The lid closes a 2 kg lithium pack that the user lifts out of a golf trolley by hand. Heights are from the top of the tub's flange; lengths from its centre, toward the rear.

- The flange is 112 mm wide, from 108 mm ahead to 106 behind, with its front corners cut off. A foam seal on it is 2 mm thick when squeezed.
- Four screws come from below, 45.5 mm either side, 73 mm ahead and behind. Their seats in the tub are at -6 mm.
- The cells lie between two rubber sheets and fill 77 mm of the width, from 64 mm ahead to 52 behind. The upper sheet's top is at 16.6 mm, and the cells must be held down.
- A board, 60 x 66 mm, hangs in the lid, centred 50 mm behind, its top at 21.6 mm. Its holes are at ±24 and ±27 mm.
- At the rear end nothing may rise above 34 mm, as a folded part lies there.
- Must resist flame, rain and hosing.
- 20,000 a year.

A pack full of lithium cells wants a self-extinguishing shell, hence PC-ABS V0, moulded with a 2.5 mm wall and painted.

The top is faceted and rises from 26 mm in front to 32 at the rear, under the 34 allowed. A recess in each long side, about 100 mm long, leaves two upright walls some 85 mm apart and 13 to 17 mm high. A hand grips the pack by them.

Two long ribs inside end at 16.4 mm, so they squeeze the rubber by 0.2 mm and keep the cells from rattling. Four posts take the board's screws. Four bosses reach down to -6 mm and land on the tub's seats, so the screws close plastic on plastic and the foam is squeezed to its 2 mm, no further. All of it draws in one direction.

The model, in CadQuery:

```python
"""Battery lid."""

import itertools
import math
import cadquery as cq

WALL = 2.5
DRAFT, LEAST_DRAFT = 0.7, 0.55
PILOT = {2.9: 2.3, 3.5: 2.8, 4.2: 3.4}
BOARD_T = 1.6
FOAM_GAP = 2
BATTERY_RIM = [(40, -108), (56, -92), (56, 106)]
BATTERY_LID = [*((x, y, FOAM_GAP) for x, y in BATTERY_RIM), (39.5, -107.5, 10), (55.6, -70, 9), (55.4, 105.5, 19), (33, -60, 26), (27, 100, 32)]
BATTERY_GRIP = [(43, -60), (70, -64), (70, 44), (43, 40)]
GRIP_R, GRIP_DRAFT = 8, 1.5
BATTERY_SCREWS = [(sx * 45.5, y) for y in (-73, 73) for sx in (-1, 1)]
CELL_FOOT = -49.7
CELL_LENGTH = 65
STRIP_T = 0.3
BMS_AT = (0, 50, 20)
BMS_SCREWS = [(sx * 24, sy * 27) for sx in (-1, 1) for sy in (-1, 1)]
CELL_TOP, CELL_COVER_T, CELL_SQUEEZE = CELL_FOOT + CELL_LENGTH + STRIP_T, 1, 0.2
LID_RIB = (30.6, 32.4, -58, 46)


def lean(depth, draft=DRAFT):
    return abs(depth) * math.tan(math.radians(draft))


def faceted(half, inset=0):
    """The convex body through corners and their mirror images in x, moved inward by inset and run on downward."""
    points = [cq.Vector(s * x, y, z) for x, y, z in half for s in (1, -1)]
    planes = {}
    for a, b, c in itertools.combinations(points, 3):
        normal = (b - a).cross(c - a)
        if normal.Length > 1:
            for way in (normal.normalized(), normal.normalized() * -1):
                if way.z > -0.005 and all((p - a).dot(way) < 1e-6 for p in points):
                    planes[tuple(round(v, 4) for v in way.toTuple())] = cq.Plane(a - way * inset, normal=way)
    body = cq.Workplane("XY").box(200, 300, 80)
    for plane in planes.values():
        body = body.cut(cq.Workplane(plane).rect(800, 800).extrude(400))
    return body


def grips(inset):
    """The finger recesses in both sides, moved inward by inset; they widen upward by their draft."""
    floor = 6 + inset
    grow = 0.8 - inset - lean(45 - floor, GRIP_DRAFT)
    (x0, y0), (x1, y1), (_, y2), (_, y3) = BATTERY_GRIP
    slant = math.atan2(y0 - y1, x1 - x0)
    near = grow * math.tan(math.pi / 4 - slant / 2)
    far = grow * math.tan(math.pi / 4 + slant / 2)
    corners = [(x0 - grow, y0 - near), (x1 + grow, y1 - far), (x1 + grow, y2 + far), (x0 - grow, y3 + near)]
    outline = cq.Sketch().polygon([*corners, corners[0]]).vertices().fillet(GRIP_R + grow)
    return (
        cq.Workplane("XY", origin=(0, 0, floor))
        .placeSketch(outline)
        .extrude(45 - floor, taper=-GRIP_DRAFT)
        .mirror("YZ", union=True)
    )


within = faceted(BATTERY_LID, WALL / 2)
hollow = faceted(BATTERY_LID, WALL)

lid = (
    faceted(BATTERY_LID)
    .cut(grips(0))
    .cut(hollow.cut(grips(-WALL)))
    .cut(cq.Workplane("XY", origin=(0, 0, FOAM_GAP)).rect(300, 400).extrude(-100))
)

# posts for the BMS board
posts = [(x + BMS_AT[0], y + BMS_AT[1]) for x, y in BMS_SCREWS]
post_tip = BMS_AT[2] + BOARD_T
lid = lid.union(
    cq.Workplane("XY", origin=(0, 0, post_tip))
    .pushPoints(posts)
    .circle(6 / 2)
    .extrude(40 - post_tip, taper=-DRAFT)
    .intersect(within)
)

# they clamp the cells between the two rubber sheets
x0, x1, y0, y1 = LID_RIB
rib_tip = CELL_TOP + CELL_COVER_T - CELL_SQUEEZE
lid = lid.union(
    cq.Workplane("YX", origin=((x0 + x1) / 2, (y0 + y1) / 2, 40))
    .rect(y1 - y0 + 2 * 0.15, x1 - x0 + 2 * 0.15)
    .extrude(40 - rib_tip, taper=LEAST_DRAFT)
    .mirror("YZ", union=True)
    .intersect(within)
)

lid = lid.cut(
    cq.Workplane("XY", origin=(0, 0, BMS_AT[2]))
    .pushPoints(posts)
    .circle(PILOT[2.9] / 2)
    .extrude(7.2)
)

# screw bosses that hang from the roof, cored right up to it
bosses = cq.Workplane("XY", origin=(0, 0, -6)).pushPoints(BATTERY_SCREWS)
lid = lid.union(bosses.circle(7.2 / 2).extrude(46, taper=-DRAFT).intersect(within))
cores = (
    cq.Workplane("XY", origin=(0, 0, -6))
    .pushPoints(BATTERY_SCREWS)
    .circle(PILOT[3.5] / 2 + lean(4, LEAST_DRAFT))
    .extrude(46, taper=LEAST_DRAFT)
)
lid = lid.cut(cores.intersect(hollow))

result = lid
```
